The right body half of a hand-held pipette controller carries its works. Places are x/z in mm, back from a plane 2.1 mm ahead of the body's nose end and up from the foot; y runs out from the joint.
- Left half: 2.9x19 screws from the right at 63.5/132, 130.5/117.5 and 135/10; hook at 17.5/143.6, catching at y 7.5.
- Nose pin: 6 diameter to y 17, 6x1 O-ring, at 29/131.5; 45 N.
- Lock runner: 3 high, y 10.9 to 14, at 49.8/133, sliding along x; 39 N along z.
- Board: back at y 9.6, 2.2 screws at 97/112, 120.5/57.5 and 111/109.3.
- Triggers: 13 diameter, along x at z 100.3 and 78.3; collars stop at x 90 and 98.
- Valve bar: 10.4 wide, x 116 to 121.2 at z 100.3, x 124 to 129.2 at z 78.3.
- Pump 27x17x36 with a 2 mm foam pad on each side, middle of its foot at 136.8/21; socket 9x9x13, middle of its foot at 150.2/5.2; tops 22 degrees forward.
- Roof slider plates: 67.5/145.4, 130.5/142.8.
- Nose shield: up to 23 radius round the pin, y to 20.5; the nose swings 23 degrees between stops.
- Pipette hose: 4 diameter, held at 63.5/124.5, y -6.
- Release spring: 3.6 diameter, along x at z 142.4, back end at x 92.
- LED: 3 diameter, upright through the roof at x 111.
- Wiped with ethanol; 20,000 yearly.

So many seats in one part, at this volume, call for moulding. I use ABS with a 2.2 mm wall, parted on the joint, so that ribs, posts and sleeve all draw one way. Ribs are 1.1 mm at the edge, to limit sink marks outside; 0.6 degrees of draft a side brings them to about 1.4 mm where they meet the grip's wall, 64% of it. The hose fork's rib starts 9 mm beyond the joint and comes to 1.7 mm, 77% of the wall, so a sink mark may show there. Its edge must come down to 0.8 mm before the mould is cut, which gives 1.4 mm at the wall.

The nose pin runs in a 6.1 mm bore. In front of it a 7.5 mm gland leaves the 1 mm ring 0.75 mm of room. The lock runner slides through a rib notch 3.1 mm high, which takes its 39 N straight into the wall.

Screw heads sit in counterbores 9.5 mm from the joint, so a 19 mm screw reaches 9.5 mm into the other half. Posts end at y 9.6 under the board. Notched ribs locate valve bar, pump and socket, and plain ribs stop the trigger collars. Openings lie on the rim and need no slides; only the hook's pocket does, and that slide enters through the nose opening. A rebate that reaches 1.3 mm from the joint takes the other half's lip.

The part in build123d (millimetres):

```python
"""Right shell."""

import functools
import math
from build123d import *

WALL = 2.2
SEAM = 0.15  # half of the shadow gap
LIP = 1.3
RIB, RIB_TIP, DRAFT = 1.1, 0.4, 0.6
DEEPEST = 25  # ribs and bosses run out to here and end in the wall
RINGS = [
    (136, 0, 146, 0, 3, 3, 2, 2, 0.1, 0),
    (125, 2, 162, 6.5, 12.5, 12.5, 6, 6, 1, -3),
    (114.5, 20, 160, 22, 15.5, 15.5, 7, 8, 0, 0),
    (99, 48, 153.5, 48, 16.5, 16.5, 8, 9, 0, 0),
    (90.5, 72, 141.5, 72, 16.5, 16.5, 7, 9, 0, 0),
    (86, 88, 128.5, 88, 16, 16, 6, 7, 0, 0),
    (83, 101, 127.5, 101, 16.5, 16.5, 6, 7, 0, 0),
    (73.5, 111, 134.5, 108, 17, 18, 10, 8, 0, 0),
    (57, 118.5, 139.5, 112.5, 18, 19.5, 17, 10, 1, 0),
    (9, 123.5, 142, 116, 21, 20.5, 10, 13, 2, 0),
    (2, 126.5, 145, 120, 24, 21.5, 10, 14, 1, 0),
    (3.5, 137.5, 150.5, 131, 22.5, 22, 10, 13, 0, 0),
    (11.5, 144.5, 152.5, 143.5, 19.5, 19.5, 8, 11, -0.5, 2.7),
    (25, 147.5, 138, 145.5, 11, 11, 6, 6, -0.4, 1.5),
    (50, 148.5, 100, 148, 3, 3, 2, 2, -0.1, 0),
]
CREASES = {1: 4, 10: 2.4, 12: 2.4}  # ring and width of its rounding: the foot, the barrel's lower and upper edge
GROOVES = [
    [(83, 88.5), (95.5, 86), (105.5, 79.5), (116, 69), (126, 55.5), (134.5, 40), (142, 22), (147, 4.5), (148.5, -2)],
    [(147, 119), (135, 121.5), (125, 122), (115, 121), (107.5, 117.5), (104.5, 110.5), (105.5, 103), (111.5, 93.5), (122.5, 85.5), (139, 78)],
]
GROOVE_WIDE, GROOVE_DEEP = 0.7, 0.35
SCREWS = [(63.5, 132), (130.5, 117.5), (135, 10)]  # from the right side
SCREW_SEAT, BOSS = 9.5, 6.2
LATCH, LATCH_WIDE, LATCH_SLOPE = Vector(17.5, 0, 143.6), 5, 12.5  # snap hook under the roof, ahead of the pivot
LATCH_CATCH, LATCH_END = 7.5, 10  # from the seam
FORK = Vector(SCREWS[0][0], -6, 124.5)  # guides the pipette hose
LEAD = 0.35  # lead-in on ribs and slots
PIVOT = Vector(29, 0, 131.5)
NOSE_ANGLES = (20, 10, 0)
BALL = 23
BALL_WIDE = 21.6
BALL_FLAT = 20.5
CHEEK_OUT = 10.4
CHEEK_TOP = 5
TRUNNION = 6
SLEEVE = 9.8
GLAND = 7.5
GLAND_DEEP = 1.7
SLEEVE_END = CHEEK_OUT + 0.15
NUB_UP = 1.5
NUB_WEAR = 0.5
OVERSWING = 1.5
RUNNER_RIB = 49.8
RUNNER_Y = (10.9, 14)
RUNNER_HIGH = 3
VALVES = Vector(64.5, 0, 100.3)
STAGGER = Vector(8, 0, -22)  # from the fill valve to the empty valve
TRIGGER = 13
SHOULDER = 10
COLLAR = 25.5
BLOCK_FRONT = 22
BLOCK_BACK = 55.3
BAR = 10.4
BAR_THICK = 3.8
COVER = 1.4
EAR = Vector(46.5, 0, 9)
RELEASE_WINDOW = (67.5, 14.5, 8)
RELEASE_TRAVEL = 3.2
MODE_WINDOW = (130.5, 19.5, 10)
MODE_SLOPE = 5
LAMP_X = 111
LAMP_Z = 142.2
RELEASE_TOP, MODE_TOP, ROOF, PLATE, PLATE_PLAY = 145.4, 142.8, 149, 1.5, 0.2
YOKE_BACK = 53.6
TAIL = 77.4
SPRING_END = 92
SPRING_Z = 142.4
BOARD_FACE, BOARD_THICK = 8, 1.6
BOARD_SCREWS = [(97, 112), (120.5, 57.5)]
BOARD_POSTS = [*BOARD_SCREWS, (VALVES.X + EAR.X, VALVES.Z + EAR.Z)]
CELL_LONG = 44.3
CELL_X = 75
CELL_Z = (122, 132.8)
HEADERS = {"J1": (126.5, 67, 2, 0.75), "J2": (135, 50.5, 1.5, 0.73)}  # JST PH and ZH: pin 1, pitch and drill
RAKE = 22
PUMP_BOX = (27, 17, 17)
PUMP_PAD = (18, 13, 2)
PAD_SQUEEZE = 0.6
SOCKET_BOX = (9, 9, 13)
PUMP = Pos(136.8, 0, 21) * Rot(0, -RAKE, 0)
SOCKET = Pos(150.2, 0, 5.2) * Rot(0, -RAKE, 0)
MODE_TRACK = Pos(MODE_WINDOW[0], 0, MODE_TOP) * Rot(0, MODE_SLOPE, 0)  # follows the roof
TRIGGERS = [VALVES, VALVES + STAGGER]


def turned(outline, axis=Axis.Z):
    """A body of revolution from (radius, place along the axis)."""
    with BuildPart() as body:
        with BuildSketch(Plane(axis.position, z_dir=Plane(axis.position, z_dir=axis.direction).x_dir, x_dir=axis.direction)):
            Polygon(*[(along, r) for r, along in outline], align=None)
        revolve(axis=axis)
    return body.part


def across(x, z):
    return Axis((x, 0, z), (0, 1, 0))


def ring(xf, zf, xr, zr, wf, wr, front, rear, rise, bow):
    """Half a control ring: short ones are nearly elliptic, long ones have straight sides."""
    a, b = xf + front, xr - rear
    step, full = min((b - a) / 3, 24), min(0.75 + (xr - xf) / 580, 1)
    plan = [(xf, SEAM), (xf + 0.3, 0.38 * wf), (a, full * wf), (a + step, wf), (b - step, wr), (b, full * wr), (xr - 0.3, 0.38 * wr), (xr, SEAM)]
    height = lambda t: zf + (zr - zf) * t + 4 * bow * t * (1 - t)
    return [Vector(x, y, height((x - xf) / (xr - xf)) + rise * y / wf) for x, y in plan]


def inward(net, i, j, depth):
    """A control point, moved in by depth square to the faces round it."""
    p = net[i][j]
    if i in (0, len(net) - 1):
        return p + (0, 0, -depth if i else depth)
    along = [(net[i][k] - p) * (k - j) for k in (j - 1, j + 1) if 0 <= k < len(net[i])]
    normals = [a.cross((net[k][j] - p) * (k - i)).normalized() for a in along for k in (i - 1, i + 1)]
    n = sum(normals, Vector())
    n = Vector(n.X, n.Y * (len(along) - 1), n.Z).normalized()
    return p + n * depth * len(normals) / sum(n.dot(m) for m in normals)


def spans(points):
    """The tangent Bezier arcs of a control polygon."""
    joints = [points[0], *((a + b) / 2 for a, b in zip(points[1:-2], points[2:-1])), points[-1]]
    return list(zip(joints, points[1:-1], joints[1:]))


@functools.cache
def form(depth=0.0):
    """The solid right half of the body, depth under its skin."""
    net = [ring(*row) for row in RINGS]
    net = [[inward(net, i, j, depth) for j in range(len(r))] for i, r in enumerate(net)]
    toward = lambda i, k: [c + (p - c) * min(CREASES[i] / (p - c).length, 0.4) for c, p in zip(net[i], net[k])]
    net = [r for i in range(len(net)) for r in ([toward(i, i - 1), net[i], toward(i, i + 1)] if i in CREASES else [net[i]])]
    skin = [Face.make_bezier_surface(patch) for strip in zip(*map(spans, net)) for patch in zip(*map(spans, zip(*strip)))]
    curve = lambda points: [Edge.make_bezier(*s) for s in spans(points)]
    ends = [Edge.make_line(r[0], r[-1]) for r in (net[0], net[-1])]
    rims = [[*curve(net[0]), ends[0]], [*curve(net[-1]), ends[1]], [*curve([r[0] for r in net]), *curve([r[-1] for r in net]), *ends]]
    return Solid(Shell(skin + [Face(Wire(rim)) for rim in rims])).fix()


def seam_band(outer, inner):
    """The strip of the seam between two depths under the skin."""
    return form(outer).faces().sort_by(Axis.Y)[0] - form(inner).faces().sort_by(Axis.Y)[0]


@functools.cache
def reach():
    """The room for what stands in the wall and reaches across the seam."""
    half = form(0.7 * WALL)
    return half + Solid.extrude(half.faces().sort_by(Axis.Y)[0], (0, -12, 0))


def ball(grow=0.0):
    """The shield's outside: round about the pivot's axis, with a flat at each end."""
    with BuildPart() as body:
        with BuildSketch():
            Ellipse(BALL + grow, BALL_WIDE + grow)
            Rectangle(2 * BALL, 2 * (BALL_FLAT + grow), align=(Align.MIN, Align.CENTER), mode=Mode.INTERSECT)
        revolve(axis=Axis.Y)
    return body.part


def window(x, long, wide):
    with BuildPart() as body:
        for z, flare in ((MODE_TOP - PLATE, 0), (ROOF, 1.4)):
            with BuildSketch(Plane.XY.offset(z)), Locations((x, 0)):
                Ellipse((long + flare) / 2 - 0.2, (wide + flare) / 2 - 0.2)
        loft()
    return body.part


def openings():
    """All that is cut through the rim: nose, sliders, lamp, triggers and charging socket."""
    lamp = turned([(0, LAMP_Z), (1.65, LAMP_Z), (1.65, ROOF - 2.2), (2.9, ROOF), (0, ROOF)], Axis((LAMP_X, 0, 0), (0, 0, 1)))
    triggers = [Solid.make_cylinder(TRIGGER / 2 + 0.25, COLLAR + 0.1 - SHOULDER, Plane(at + (SHOULDER, 0, 0), z_dir=(1, 0, 0))) for at in TRIGGERS]
    plug = Solid.make_cylinder(4, 6, Plane(SOCKET).offset(-6))
    nose = Pos(PIVOT) * ball(0.3).split(Plane((0, 0, -0.5), z_dir=(0.14, 0, 1)), Keep.BOTTOM)
    return [nose, window(*RELEASE_WINDOW), window(*MODE_WINDOW), lamp, *triggers, plug]


def rib(a, b, tip=RIB_TIP, at=Location(), lead=False):
    """A drafted rib from a to b (x, z), with its edge tip away from the seam."""
    a, b = Vector(a), Vector(b)
    with BuildPart() as body:
        with BuildSketch(Plane.XZ.offset(-tip)), Locations((a + b) / 2):
            Rectangle((b - a).length, RIB, rotation=math.degrees(math.atan2(b.Y - a.Y, b.X - a.X)))
        extrude(amount=tip - DEEPEST, taper=-DRAFT)
        if lead:
            chamfer(body.faces().sort_by(Axis.Y)[0].edges(), LEAD)
    return at * body.part


def post(x, z, d, tip):
    return turned([(0, tip), (d / 2, tip), (d / 2 + (DEEPEST - tip) * math.tan(math.radians(DRAFT)), DEEPEST), (0, DEEPEST)], across(x, z))


def pilot(x, z, d, mouth, floor):
    return turned([(0, mouth - 1), (d / 2, mouth - 1), (d / 2, mouth), (d / 2 - 0.009 * (floor - mouth), floor), (0, floor)], across(x, z))


def notch(x, z, long, high, mouth, floor):
    """A notch for a rib whose edge stands at mouth, with a lead-in there."""
    with BuildPart() as body:
        for y, flare in ((mouth - 0.1, 2.5 * LEAD), (mouth + 1.5 * LEAD, 0.04), (floor, 0)):
            with BuildSketch(Plane.XZ.offset(-y)), Locations((x, z)):
                Rectangle(long + flare, high + flare)
        loft(ruled=True)
    return body.part


def cradle(at, box, stations, tip, floor, play):
    """Notched ribs round a bought unit's case: two across it and one along it."""
    long, wide, high = box
    with BuildPart() as body:
        add([rib((-long / 2 - 2.5, z), (long / 2 + 2.5, z), tip) for z in stations])
        add(rib((0, -2.5), (0, high + 2.5), tip))
        add(notch(0, high / 2, long + 2 * play, high + 2 * play, tip, wide / 2 + floor), mode=Mode.SUBTRACT)
    return at * body.part


def slider_guide(at, x, wide):
    """A rib under the roof, with a slot for the plate of the slider that runs at at."""
    tip = 3.5
    return at * (rib((x, -PLATE - 2), (x, 4), tip) - notch(x, -PLATE / 2, 4, PLATE + 0.3, tip, wide / 2 + 0.2))


def seats(edge):
    """Flats under the roof, against which the sliders' plates close their windows."""
    with BuildPart() as body:
        for at, (_, long, _) in ((Pos(RELEASE_WINDOW[0], 0, RELEASE_TOP), RELEASE_WINDOW), (MODE_TRACK, MODE_WINDOW)):
            with Locations(at * Pos(0, edge, PLATE_PLAY) * Rot(-DRAFT, 0, 0)):
                Box(long + 4, 16, 3, align=(Align.CENTER, Align.MIN, Align.MIN))
        add([window(*RELEASE_WINDOW), window(*MODE_WINDOW)], mode=Mode.SUBTRACT)
    return body.part


def at_latch(outline, wide):
    """A drafted prism of the outline (y, z) that follows the roof's slope at the nose."""
    way = Vector(1, 0, math.tan(math.radians(LATCH_SLOPE)))
    half = lambda y: wide / 2 + y * math.tan(math.radians(DRAFT))
    return Solid.make_loft([Wire.make_polygon([LATCH + way * side * half(y) + (0, y, z) for y, z in outline]) for side in (-1, 1)], ruled=True)


def latch_pocket(low=-3):
    return at_latch([(LATCH_CATCH - 0.05, low), (LATCH_END + 0.3, low), (LATCH_END + 0.3, 0.15), (LATCH_CATCH - 0.05, 0.15)], LATCH_WIDE + 0.4)


@functools.cache
def plain_shell():
    """What both shells have, drawn on the right side."""
    half = RIB / 2 + 0.07
    with BuildPart() as grooves:
        for line in GROOVES:
            with BuildSketch(Plane.XZ.offset(-SEAM)):
                with BuildLine():
                    Spline(*line)
                trace(line_width=GROOVE_WIDE)
            extrude(amount=-DEEPEST)
        add(form(GROOVE_DEEP), mode=Mode.SUBTRACT)
    with BuildPart() as spring_seat:
        add([rib((x, SPRING_Z - 2.1), (x, ROOF)) for x in (SPRING_END - 3, SPRING_END + half)])
        add(turned([(0, TAIL), (2, TAIL), (2, SPRING_END), (0, SPRING_END)], Axis((0, 0, SPRING_Z), (1, 0, 0))), mode=Mode.SUBTRACT)
    with BuildPart() as lock:  # takes the nose's load from the release slider's runner
        z = PIVOT.Z + NUB_UP
        add(rib((RUNNER_RIB, z - 6), (RUNNER_RIB, z + 6), RUNNER_Y[0] + 0.2))
        add(notch(RUNNER_RIB, z, 4, RUNNER_HIGH + 0.1, RUNNER_Y[0] + 0.2, RUNNER_Y[1] + 0.4), mode=Mode.SUBTRACT)
    with BuildPart() as inside:
        add([spring_seat.part, lock.part])
        add([rib((COLLAR - half, -9.5), (COLLAR - half, 9.5), at=Pos(at), lead=True) for at in TRIGGERS])  # collar stops
        add([slider_guide(Pos(0, 0, RELEASE_TOP), x, RELEASE_WINDOW[2] + 4) for x in (YOKE_BACK + RELEASE_TRAVEL + half, TAIL - NUB_WEAR - half)])
        add(slider_guide(MODE_TRACK, -10, MODE_WINDOW[2] + 2.6))
        add([cradle(PUMP, PUMP_BOX, (4, 13), 6.2, PUMP_PAD[2] - PAD_SQUEEZE, 0.25), cradle(SOCKET, SOCKET_BOX, (4, 10), 2, 0.1, 0.1)])
        add(form(WALL / 2), mode=Mode.INTERSECT)
    with BuildPart() as bearing:  # pivot sleeve and the stops of the swing
        add(post(PIVOT.X, PIVOT.Z, SLEEVE, SLEEVE_END))
        for x, angle in ((11, NOSE_ANGLES[-1] - OVERSWING), (-10.3, NOSE_ANGLES[0] + OVERSWING)):
            add(rib((x, CHEEK_TOP + 0.03), (x, 16), CHEEK_OUT - 2.4, Pos(PIVOT) * Rot(0, angle, 0)))
        add(form(WALL / 2), mode=Mode.INTERSECT)
        add(pilot(PIVOT.X, PIVOT.Z, TRUNNION + 0.1, SLEEVE_END + GLAND_DEEP, BALL_WIDE), mode=Mode.SUBTRACT)
        gland = [(GLAND / 2 + 0.25, SLEEVE_END), (GLAND / 2, SLEEVE_END + 0.5), (GLAND / 2, SLEEVE_END + GLAND_DEEP)]
        add(turned([(0, SLEEVE_END), *gland, (0, SLEEVE_END + GLAND_DEEP)], across(PIVOT.X, PIVOT.Z)), mode=Mode.SUBTRACT)
    with BuildPart() as shell:
        add(form())
        add(grooves.part, mode=Mode.SUBTRACT)
        add(form(WALL), mode=Mode.SUBTRACT)
        add(inside.part)
        add(openings(), mode=Mode.SUBTRACT)
        add(bearing.part)
    return shell.part


def bar_x(z):
    """The valve block's back, which slants with the two valves."""
    return BLOCK_BACK + z * STAGGER.X / STAGGER.Z


def bar_plane(behind):
    return Plane((BLOCK_BACK + behind, 0, 0), x_dir=(0, 1, 0), z_dir=(-STAGGER.Z, 0, STAGGER.X))


def bar(wide, start, end):
    """A slot round both valves, between two planes that lie start and end behind the block's back."""
    with BuildPart() as body:
        with BuildSketch(Plane.YZ.offset(BLOCK_FRONT)):
            SlotCenterPoint((0, STAGGER.Z / 2), (0, 0), wide)
        extrude(amount=BLOCK_BACK)
        split(bisect_by=bar_plane(start))
        split(bisect_by=bar_plane(end), keep=Keep.BOTTOM)
    return body.part


back = BOARD_FACE + BOARD_THICK
with BuildPart() as valve_seat:
    add([rib((bar_x(z) - BAR_THICK - 2.2, z), (bar_x(z) + 12, z)) for z in (STAGGER.Z / 2 + 3, STAGGER.Z / 2 - 4)])
    add(bar(BAR + 0.2, -BAR_THICK - 0.1, COVER + 0.1), mode=Mode.SUBTRACT)
with BuildPart() as inside:
    for x, z in SCREWS:
        add([post(x, z, BOSS, 0), post(x, z, BOSS + 2.4, SCREW_SEAT - 2)])
    add([post(x, z, 4.6, back) for x, z in BOARD_POSTS])
    add([rib((x, CELL_Z[0]), (x, CELL_Z[1]), back) for x in (CELL_X + 4, CELL_X + CELL_LONG - 2)])  # under the board
    add(rib((HEADERS["J2"][0] - 2, 54), (HEADERS["J2"][0] - 2, 60), back))
    add(Pos(VALVES) * valve_seat.part)
    add(form(WALL / 2), mode=Mode.INTERSECT)
with BuildPart() as reaching:
    add(rib((FORK.X, FORK.Z - 12), SCREWS[0], FORK.Y - 3))
    with BuildSketch(Plane.YZ.offset(FORK.X)):
        with Locations((FORK.Y - 4, FORK.Z)):
            SlotCenterToCenter(8, 4.4)
        for side, end in ((-1, Align.MAX), (1, Align.MIN)):
            with Locations((LIP + 0.2, FORK.Z + side * 3.8)):
                Rectangle(20, 20, align=(Align.MAX, end), rotation=side * DRAFT)
    extrude(amount=RIB, both=True, mode=Mode.SUBTRACT)
    add(seats(LIP))
    add(reach(), mode=Mode.INTERSECT)
with BuildPart() as shell:
    add(plain_shell())
    add([inside.part, reaching.part])
    extrude(seam_band(WALL / 2 - 0.05, WALL + 0.2), amount=LIP - SEAM, dir=(0, 1, 0), mode=Mode.SUBTRACT)  # rebate for the lip
    add(latch_pocket(), mode=Mode.SUBTRACT)
    for x, z in SCREWS:
        add(turned([(0, 0), (1.7, 0), (1.6, SCREW_SEAT), (3, SCREW_SEAT), (3.2, DEEPEST), (0, DEEPEST)], across(x, z)), mode=Mode.SUBTRACT)
    add([pilot(x, z, 1.75, back, back + 5.5) for x, z in BOARD_POSTS], mode=Mode.SUBTRACT)

result = shell.part
```
